A grill's heating element is a bent rod, 8 mm thick, that is fixed only at the front of the bowl. Toward the rear it needs something to lie on, at two places. Heights are from the rod's underside, and depths from the bowl's wall.

- The wall is upright and curved, 221 mm in radius inside. It has a hole for an M4 screw at height 12.
- The rod's centre is at depth 56. It glows at up to 750 °C, grows when hot, and for cleaning must slide 40 rearward and then lift out.
- A wind shield lies against the same wall from height 20 upward.
- A reflector's lip comes up to 15 below the rod, close to the wall.
- The element weighs 4 N, and one support may carry all of it.

We need 120,000 a year.

The rod has to slide as it grows and lift out freely, so the support is a plain shelf without a clip: an angle folded from one strip.

Enamel would soften under a rod at 750 °C, and bare carbon steel would scale. I use stainless steel 304, 2 mm thick and 20 mm wide. The load is small: 4 N × 56 mm over 13.3 mm³ is 17 MPa, which leaves room for the strength that the steel loses when hot.

The shelf reaches 70 mm from the wall, 10 mm past the rod's inner side, so the rod stays on it cold or hot. Its underside is 2 mm below the rod and clears the reflector's lip by 13 mm.

The upright leg ends at height 19, just under the wind shield. Its 4.5 mm hole takes the M4 screw. Being flat, the leg touches the curved wall with both edges, so it sits without rocking.

A progressive die pierces and folds it, with an inside radius of one thickness and corners rounded to 3 mm, and it is tumbled.

The part in OpenSCAD (millimetres):

```openscad
// Element support.

$fn = 96;

LUG_W = 20;
LUG_T = 2;
LUG_H = 19;
LUG_HOLE = 12;
SUPPORT_REACH = 70;

eps = 0.01;

// Points of an arc about a centre, from angle a to angle b.
function arc(centre, r, a, b, steps = $fn / 4) =
    [for (i = [0 : steps])
        let (angle = a + (b - a) * i / steps)
        centre + r * [cos(angle), sin(angle)]];

// The waste outside a rounded corner that points to +x and +y, seen from the centre of its arc.
module corner_waste(r, h) {
    linear_extrude(h)
        difference() {
            square(r + eps);
            circle(r);
        }
}

// A strip, as wide as given along x, that is folded in y and z; its four corners are rounded.
module folded(reach, t, width, corner) {
    bend = [2 * t, t];

    difference() {
        rotate([90, 0, 90])
            linear_extrude(width, center = true)
                polygon(concat(
                    [[0, LUG_H]],
                    arc(bend, 2 * t, 180, 270),
                    [[reach, -t], [reach, 0]],
                    arc(bend, t, 270, 180),
                    [[t, LUG_H]]
                ));

        for (side = [0, 1])
            mirror([side, 0, 0]) {
                translate([width / 2 - corner, t + eps, LUG_H - corner])
                    rotate([90, 0, 0])
                        corner_waste(corner, t + 2 * eps);
                translate([width / 2 - corner, reach - corner, -t - eps])
                    corner_waste(corner, t + 2 * eps);
            }
    }
}

// A hole along y at the place, as deep as given to both sides.
module drill(place, d, depth = 4) {
    translate(place)
        rotate([90, 0, 0])
            cylinder(d = d, h = 2 * depth, center = true);
}

module lug() {
    difference() {
        folded(SUPPORT_REACH, LUG_T, LUG_W, 3);
        drill([0, 0, LUG_HOLE], 4.5);
    }
}

lug();
```
